- Carries 96 pipette tips as one layer of a nested stack, and stays on the user's rack with them.
- Each tip has a 7.0 mm barrel below an 8.0 mm shoulder, which must stand on the deck. Grid 9 mm, 12 x 8, centred.
- It lies on the mouths of the layer below: rings 7.2 mm inside and 8.7 mm outside, on the same grid. Layers are 28 mm apart, and the tips' sockets take 26.5 mm of that.
- It slides down a guide of 120.4 x 82.4 mm. Dimples 5.5 mm wide stand 0.9 mm in from the long walls at x = ±55.4 mm; it must miss them.
- Sprung ramps on all four sides close to 116.6 x 78.6 mm. They must hold it until it is pushed through with up to 40 N, pressing on each edge with about 13 N.
- In the rack, a latch 10 mm wide reaches in to x = ±58.5 mm at the middle of each short side.
- Autoclave, 121 °C. 2.4 million a year.

The layer spacing less the socket leaves 1.5 mm, so the deck is a plain plate of that thickness. At 2.4 million a year it should be the simplest moulding possible: polypropylene, straight pull, 96 short core pins, gated on a long edge. With no ribs on either face it cools alike on both sides and stays flat.

At 119 x 81 mm it has 0.7 mm a side in the guide and rests 1.2 mm on each ramp. Holes of 7.4 mm give a barrel 0.2 mm of play all round, leave 0.3 mm of seat under the shoulder, and keep 1.6 mm webs for the melt to fill.

The corners are clipped by 8 mm. With a clip of 6.5 mm, a centred deck would miss the dimples, but one that lies hard over into a corner of the guide would not: its 0.7 mm of play each way would let it run up to 0.5 mm into a dimple. The 8 mm clip clears the dimples by 0.3 mm even there. A notch 15 mm wide and 2.5 mm deep in each short edge clears the latch by 1.5 mm. Four ejector pads near the corners are sunk by 0.2 mm.

CAD program (CadQuery, mm):

```python
"""Deck."""

import math

import cadquery as cq

grid, columns, rows = 9, 12, 8  # ANSI/SLAS 4 well positions, 99 x 63
hole_d = 7.4
draft = 1
deck_l, deck_w, deck_t, deck_clip, deck_r = 119, 81, 1.5, 8, 0.8  # the clip misses the guide's dimples
notch_w, notch_depth, notch_angle = 15, 2.5, 60  # for the latches of a rack
pad_d, pad_depth, pad_x, pad_y = 3, 0.2, 56.8, 32  # ejector pads


def deck_outline(length, width):
    x, y = length / 2, width / 2
    mouth = notch_w / 2
    floor = mouth - notch_depth / math.tan(math.radians(notch_angle))
    right = [
        (x - deck_clip, -y),
        (x, -y + deck_clip),
        (x, -mouth),
        (x - notch_depth, -floor),
        (x - notch_depth, floor),
        (x, mouth),
        (x, y - deck_clip),
        (x - deck_clip, y),
    ]
    left = [(-px, -py) for px, py in right]
    return cq.Sketch().polygon(right + left + right[:1]).vertices().fillet(deck_r).reset()


deck = (
    cq.Workplane("XY")
    .placeSketch(deck_outline(deck_l, deck_w))
    .extrude(deck_t, taper=draft)
    .faces(">Z")
    .workplane(origin=(0, 0, 0))
    .rarray(grid, grid, columns, rows)
    .hole(hole_d)
    .faces(">Z")
    .workplane(origin=(0, 0, 0))
    .rarray(2 * pad_x, 2 * pad_y, 2, 2)
    .circle(pad_d / 2)
    .cutBlind(-pad_depth)
)

result = deck
```
